A welding positioner's control cabinet is a bent sheet channel, open at the front, and needs its right-hand end closed. Inside, the channel is 395.4 mm high and 167.7 mm deep, and its two rear corners have 2.5 mm radii. Its open front stands in a close-fitting opening of the machine's rear wall, a 9.5 mm plate, flush with the wall's outside. Cables enter through this end: one of 12 mm for the tilt motor, whose contactor sits 100 mm above mid-height, and two of 6 mm from limit switches, which go to terminals 140 mm below mid-height. They pass through standard snap-in bushings for 22 mm holes. Dust from the welding shop must stay out at the joints. The machine's makers need 30 a year.

The end carries only itself and two bushings, so thin DC01 sheet of 2.28 mm is enough, and it can be welded all round to shut out dust: to the channel along three edges, and to the rear wall along the front one. The outline is the channel's inside, 395.4 x 167.7 mm. Its two rear corners are rounded to 2.5 mm, so that it drops into the bends without a gap to fill.

That leaves the cable holes, both 22 mm and both near the middle of the depth, clear of the back and of the door. One is 100 mm above mid-height, level with the contactor, so the motor cable runs straight in. The other is 175 mm below mid-height, just under the terminals. Both switch cables share it, since two 6 mm cables fit the bushing's 17 mm opening side by side. It is cut in one pass on the laser and needs no bend.

The model, in CadQuery:

```python
"""Cabinet far end, the right-hand one. x runs up from mid-height, y forward from the outside of the channel's back, and z out of the cabinet."""

import cadquery as cq

SHEET_T = 2.28
SHEET_R = 2.5
CABINET_H = 400
CABINET_D = 170
BUSHING_D, BUSHING_Z = 22, 85
BUSHINGS = [(-1, z) for z in (-170, -135, -100, 20, 120, 70)] + [(1, z) for z in (-175, 100)]  # side wall, height

CABINET_IN = CABINET_H / 2 - SHEET_T


def cabinet_end(side):
    return (
        cq.Workplane("XY", origin=(0, SHEET_T, 0))
        .box(2 * CABINET_IN, CABINET_D - SHEET_T, SHEET_T, centered=(True, False, False))
        .edges("|Z")
        .edges("<Y")
        .fillet(SHEET_R)
        .faces(">Z")
        .workplane(origin=(0, 0, 0))
        .pushPoints([(y, BUSHING_Z) for s, y in BUSHINGS if s == side])
        .hole(BUSHING_D)
    )


result = cabinet_end(1)
```
